The outer housing of a closed headphone cup, the same for both ears. Origin at the cup's centre on its seam; z outward, y up; mm.

- Seam outline 97 x 76: end arcs R33 about y ±15.5, flanks R59.5. Locate a trim ring whose inside is 1.65 in from it. Sockets need the edge below y −31.
- Arm: 32 wide, outside the cup along y, inner face at z 13.1 on the axis. Above y 6 this face curves in at R97, to about z 3.3 at the cup's top edge; the arm's round end is at y −33. The cup leans 15° under it with its bottom outward, only 1° the other way, and tilts 4° to either side.
- Pivot: a ball of radius 10.97 about z 16.5 presses inward with 6 N; a retainer bears from inside. Its two 3.65 pillars at x ±3.6 and a cable pass through.
- Baffle pillars at (±28, ±15) end at z 4; their 1.7 screws reach z 7.9.
- Left cup: hold a 37 x 25 x 6 cell above the pivot.
- One 10 mm² vent.
- Push on the cushion 5.5 N, with the band spread; falls from 1 m. 100,000 a year.

Falls decide the material: PC-ABS, moulded with 1.6 mm walls. The shell is a dome 16 mm high with a trough for the arm, about 35 mm wide at its floor. The floor falls away by 15° below the pivot, so that the cup can lean, and by 12° above it, where the arm curves in.

A dish of 11 mm radius sinks into the trough. Its hole is 12.8 x 9 mm. Leaning by 15° moves the pillars up to about 3 mm along y in the hole, which leaves room for that.

Four bosses take the baffle's screws. They end at z 4.15, 0.15 mm short of the pillars, so the screws clamp the ring and not the bosses. Ribs brace them. Low walls make the cell's pocket, and the right cup simply leaves it empty, which saves a second tool.

An inner lip locates the ring and stops at y −31, clear of the sockets. The vent is a 5.5 x 2 mm slot under the arm. The inside corners are sharp and need a drop test.

CAD program (FreeCAD, mm):

```python
"""Shell."""

import FreeCAD as App
import Part
from FreeCAD import Vector
import math

PILOT_D = 1.35
PILOT_L = 4.4
BOSS_D = 3.6
DRAW = 0.15  # bosses end this short where their screws must clamp another piece
PIVOT_Z = 16.5
BALL_R = 11
DISH_HOLE = (12.8, 9, 2.6)
DISH_HOLE_Y = 0.7
END_R, END_Y, FLANK_X = 33, 15.5, 21.5  # an oval of four arcs, 97 x 76
FLANK_R = END_R + math.hypot(FLANK_X, END_Y)
DOME_H, DOME_INSET, DOME_R, SHELL = 16, 18, 21, 1.6
TROUGH_W, TROUGH_Y, TROUGH_FLOOR = 34.4, -17.5, ((-38, 2.4), (-6, 10.9), (9, 10.7), (50, 1.8))
VENT_SIZE = (5.5, 2)
VENT_Y = -20
PILLAR_END = 4
PILLARS = [(x, y) for x in (-28, 28) for y in (-15, 15)]
CELL_SIZE = (37, 25, 6)
CELL_Y = 26
Z_AXIS = Vector(0, 0, 1)


def placed(shape, points):
    """Copies of a shape at these points."""
    return [shape.translated(Vector(x, y, 0)) for x, y in points]


def peg(diameter, root, tip, draft):
    """A round boss or core pin along z, of this diameter at its tip."""
    length = abs(tip - root)
    root_r = diameter / 2 + length * math.tan(math.radians(draft))
    return Part.makeCone(
        root_r, diameter / 2, length, Vector(0, 0, root), Vector(0, 0, tip - root)
    )


def rib(length, thickness, root, tip):
    """A rib along x with 1 degree of draft."""
    growth = 2 * (root - tip) * math.tan(math.radians(1))
    sections = []
    for z, extra in ((tip, 0), (root, growth)):
        x, y = (length + extra) / 2, (thickness + extra) / 2
        corners = [Vector(-x, -y, z), Vector(x, -y, z), Vector(x, y, z), Vector(-x, y, z)]
        sections.append(Part.makePolygon(corners + corners[:1]))
    return Part.makeLoft(sections, True, True)


def slot(length, width, y, z):
    """The outline of a slot along y, centred on x = 0."""
    r = width / 2
    low, high = y - (length - width) / 2, y + (length - width) / 2
    curves = [
        Part.LineSegment(Vector(r, low, z), Vector(r, high, z)),
        Part.Arc(Vector(r, high, z), Vector(0, high + r, z), Vector(-r, high, z)),
        Part.LineSegment(Vector(-r, high, z), Vector(-r, low, z)),
        Part.Arc(Vector(-r, low, z), Vector(0, low - r, z), Vector(r, low, z)),
    ]
    return Part.Wire([curve.toShape() for curve in curves])


def oval(inset, bottom, top):
    """A block of the cup's oval, drawn in by an inset."""
    scale = (END_R - inset) / math.hypot(FLANK_X, END_Y)
    x, y = FLANK_X * scale, END_Y + END_Y * scale
    flank, end = FLANK_R - FLANK_X - inset, END_Y + END_R - inset
    arcs = [
        Part.Arc(Vector(x, -y, bottom), Vector(flank, 0, bottom), Vector(x, y, bottom)),
        Part.Arc(Vector(x, y, bottom), Vector(0, end, bottom), Vector(-x, y, bottom)),
        Part.Arc(Vector(-x, y, bottom), Vector(-flank, 0, bottom), Vector(-x, -y, bottom)),
        Part.Arc(Vector(-x, -y, bottom), Vector(0, -end, bottom), Vector(x, -y, bottom)),
    ]
    outline = Part.Wire([arc.toShape() for arc in arcs])
    return Part.Face(outline).extrude(Vector(0, 0, top - bottom))


def curved(profile, radius, start, end):
    """A profile (-inset, z) led round an arc about the z axis."""
    return (
        profile.translated(Vector(radius, 0, 0))
        .revolve(Vector(0, 0, 0), Z_AXIS, end - start)
        .rotated(Vector(0, 0, 0), Z_AXIS, start)
    )


def hoop(profile):
    """A profile (-inset, z) led round the cup's oval."""
    joint = math.degrees(math.atan2(END_Y, FLANK_X))
    flank = curved(profile, FLANK_R, -joint, joint).translated(Vector(-FLANK_X, 0, 0))
    end = curved(profile, END_R, joint, 180 - joint).translated(Vector(0, END_Y, 0))
    return flank.fuse(
        [
            end,
            flank.rotated(Vector(0, 0, 0), Z_AXIS, 180),
            end.rotated(Vector(0, 0, 0), Z_AXIS, 180),
        ]
    )


def dome(wall, foot):
    """The shell's dome less a wall, carried straight down to z = foot."""
    chord = math.hypot(DOME_INSET, DOME_H)
    back = math.sqrt(DOME_R**2 - (chord / 2) ** 2) / chord
    cx, cz = -DOME_INSET / 2 - DOME_H * back, DOME_H / 2 - DOME_INSET * back
    first, last = math.atan2(-cz, -cx), math.atan2(DOME_H - cz, -DOME_INSET - cx)
    start, middle, end = [
        Vector(cx + (DOME_R - wall) * math.cos(a), 0, cz + (DOME_R - wall) * math.sin(a))
        for a in (first, (first + last) / 2, last)
    ]
    corners = [end, Vector(-24, 0, end.z), Vector(-24, 0, foot)]
    if foot:
        corners.append(Vector(start.x, 0, foot))
    corners.append(start)
    arc = Part.Arc(start, middle, end).toShape()
    profile = Part.Face(Part.Wire([arc] + Part.makePolygon(corners).Edges))
    return hoop(profile).fuse(oval(23, foot, end.z)).removeSplitter()


def trough(wall):
    """The bed in which the arm lies, widened by a wall."""
    width = TROUGH_W + 2 * wall
    growth = 2 * 19 * math.tan(math.radians(2))
    corners = [Vector(-30, y, z - wall) for y, z in TROUGH_FLOOR]
    corners += [Vector(-30, TROUGH_FLOOR[-1][0], 20), Vector(-30, TROUGH_FLOOR[0][0], 20)]
    floor = Part.Face(Part.makePolygon(corners + corners[:1])).extrude(Vector(60, 0, 0))
    sections = [
        slot(80 + width, width, TROUGH_Y + 40, 0),
        slot(80 + width + growth, width + growth, TROUGH_Y + 40, 19),
    ]
    return Part.makeLoft(sections, True, True).common(floor)


# locates the ring, and stops short of the sockets
lip_points = [(-1.8, 0), (-2.1, -1), (-3, -1), (-3.1, 5), (-2.4, 5), (-0.9, 0), (-1.8, 0)]
lip = hoop(Part.Face(Part.makePolygon([Vector(x, 0, z) for x, z in lip_points]))).cut(
    Part.makeBox(100, 40, 20, Vector(-50, -31 - 40, -10))
)

# the walls of the cell's pocket
cell_y = CELL_Y - 0.65
end_walls = [(x, cell_y + side * (CELL_SIZE[1] + 1.8) / 2) for x in (-12, 12) for side in (-1, 1)]
side_walls = [(side * (CELL_SIZE[0] + 1.5) / 2, cell_y) for side in (-1, 1)]
side_rib = rib(15, 0.9, DOME_H, 0).rotated(Vector(0, 0, 0), Z_AXIS, 90)

inside = (
    trough(SHELL)
    .fuse(
        [Part.makeSphere(BALL_R + SHELL, Vector(0, 0, PIVOT_Z))]
        + placed(peg(BOSS_D, DOME_H, PILLAR_END + DRAW, 0.6), PILLARS)
        + placed(rib(6, 0.9, DOME_H, PILLAR_END + 0.6), [(1.14 * x, y) for x, y in PILLARS])
        + placed(rib(6, 0.9, 9.5, 0), end_walls)
        + placed(side_rib, side_walls)
    )
    .common(dome(SHELL / 2, -1))
)

dish_hole = Part.makeBox(
    DISH_HOLE[0],
    DISH_HOLE[1],
    DOME_H,
    Vector(-DISH_HOLE[0] / 2, DISH_HOLE_Y - DISH_HOLE[1] / 2, 0),
)
dish_hole = dish_hole.makeFillet(
    DISH_HOLE[2], [edge for edge in dish_hole.Edges if edge.BoundBox.ZLength > DOME_H / 2]
)
# each closed cup's one vent, 10 mm2
vent = Part.Face(slot(*VENT_SIZE, VENT_Y, 0)).extrude(Vector(0, 0, DOME_H))
pilot = peg(PILOT_D, PILLAR_END + DRAW - 0.1, PILLAR_END + DRAW + PILOT_L, 0.5)

shell = (
    dome(0, 0)
    .cut(dome(SHELL, -1))
    .fuse(lip)
    .fuse(inside)
    .cut(trough(0))
    .cut(Part.makeSphere(BALL_R, Vector(0, 0, PIVOT_Z)))
    .cut(dish_hole)
    .cut(vent)
    .cut(placed(pilot, PILLARS))
    .removeSplitter()
)

result = shell
Part.show(result)
```
